A toy robot's hand has fixed curled fingers and one movable thumb, which a child sets by hand to close on a felt pen of 20 g.

Requirements, measured from the thumb's pin:

- Pin: steel, 2 mm thick and 10 long, held in the hand at both ends; the thumb turns on it.
- Cheeks of the hand: 7.14 mm apart, centred on the thumb. Between each cheek and the thumb lies an O-ring of 2 mm bore and 1 mm cord, which gives the friction at about a quarter of squeeze.
- Window in the palm: 6.6 mm wide.
- Swing: 25° one way and 66° the other, stopped by the hand.
- Reach: about 18 mm, toward the fingertips.
- Looks: white, with jointed segments visible from the front.
- 200,000 a year, for children of eight and up.

The O-rings fix the width: at 0.77 mm per gap they are squeezed by 23%, which leaves 7.14 - 1.54 = 5.6 mm for the thumb. That also passes the 6.6 mm window with 0.5 mm on each side.

The pivot is a round eye, 5.6 mm across, with a 2.2 mm hole that turns freely, so the friction comes from the rings alone. Three segments follow in relief, stepping down toward a tip 18.2 mm below the pin. They are one rigid piece, since only the root has to move.

I mould it in white ABS. Solid, the two upper segments would be more than 5 mm thick and would sink at the surface. A pocket from the rear leaves 2.5 mm and 2.2 mm of material behind their front faces. If it ended 12 mm below the pin, the tip would stay solid, 4.5 mm thick, and would sink too. So the pocket runs on to 16.6 mm below the pin, equally deep and with side walls of about 1.5 mm, which also leaves 1.5 mm behind the tip's front face. The front edges slope back, which softens them for the child's fingers, and the sides lean in by at least 0.6°, which lets the part leave the mould.

The part in CadQuery (millimetres):

```python
"""Left thumb."""

import math
import cadquery as cq

DRAFT = 1.0  # degrees, walls
PIN_DRAFT = 0.6  # degrees, bosses and ribs
GEAR_PIN = 2
THUMB_T = 5.6
THUMB_JOINTS = [([(-2.7, 0.7), (2.5, -0.7), (-1.9, -8.6, 1.4), (-8, -6.4, 1.4)], 2.7),
                ([(-7.8, -6.2, 1.2), (-2.2, -6.4, 1.2), (-1.4, -12, 1.2), (-7.2, -12.8, 1.2)], 2.4),
                ([(-6.8, -11.6, 1.2), (-1.8, -10.6, 1.2), (1.2, -16.6, 1.6), (-2.8, -18.8, 1.8)], 1.7)]  # outline and height of each
THUMB_POCKET = [(-2.4, -2.6, 0.5), (-0.6, -3.4, 0.5), (-3.4, -7.6, 1), (-3, -11.6, 1),
                (-0.8, -16, 0.5), (-2.2, -16.8, 0.5), (-5.7, -10.6, 1), (-6, -7, 1)]  # runs on into the tip, inside walls of 1.5


def slope(degrees):
    return math.tan(math.radians(degrees))


def outline(corners, z=0, grow=0):
    """A closed wire through corners (x, y, radius), grown all round."""
    points = [cq.Vector(c[0], c[1]) for c in corners]
    turn = math.copysign(1, sum(a.x * b.y - b.x * a.y for a, b in zip(points, points[1:] + points[:1])))
    bends = []
    for k, p in enumerate(points):
        u, v = (p - points[k - 1]).normalized(), (points[(k + 1) % len(points)] - p).normalized()
        bend = math.atan2(u.cross(v).z, u.dot(v))
        p = p + cq.Vector(u.y + v.y, -u.x - v.x) * (turn * grow / (1 + u.dot(v)))
        r = max(corners[k][2] + grow * math.copysign(1, bend * turn), 0.1) if corners[k][2:] else 0
        run = r * math.tan(abs(bend) / 2)
        middle = p + (v - u).normalized() * (r / math.cos(bend / 2) - r) if r else None
        bends.append((p - u * run, middle, p + v * run))
    path = cq.Workplane("XY", origin=(0, 0, z)).moveTo(bends[0][0].x, bends[0][0].y)
    for k, (start, middle, end) in enumerate(bends):
        if k:
            path = path.lineTo(start.x, start.y)
        if middle is not None:
            path = path.threePointArc((middle.x, middle.y), (end.x, end.y))
    return path.close().val()


def loft(*wires):
    return cq.Workplane(obj=cq.Solid.makeLoft(list(wires), True))


def thumb_pocket():
    z0, z1 = -THUMB_T, 0.2
    return loft(outline(THUMB_POCKET, z0), outline(THUMB_POCKET, z1, -(z1 - z0) * slope(DRAFT)))


def make_left_thumb():
    """Drawn about its pin, as seen from the front; three joints in relief, cored from the rear."""
    thumb = cq.Workplane(obj=cq.Solid.makeCone(
        5.6 / 2, 5.6 / 2 - THUMB_T * slope(PIN_DRAFT), THUMB_T, cq.Vector(0, 0, -THUMB_T / 2)))
    for corners, top in THUMB_JOINTS:
        thumb = thumb.union(loft(outline(corners, -THUMB_T / 2), outline(corners, top - 0.9, -0.1), outline(corners, top, -1)))
    pin_hole = cq.Workplane("XY").circle((GEAR_PIN + 0.2) / 2).extrude(5, both=True)
    return thumb.cut(thumb_pocket()).cut(pin_hole)


result = make_left_thumb()
```
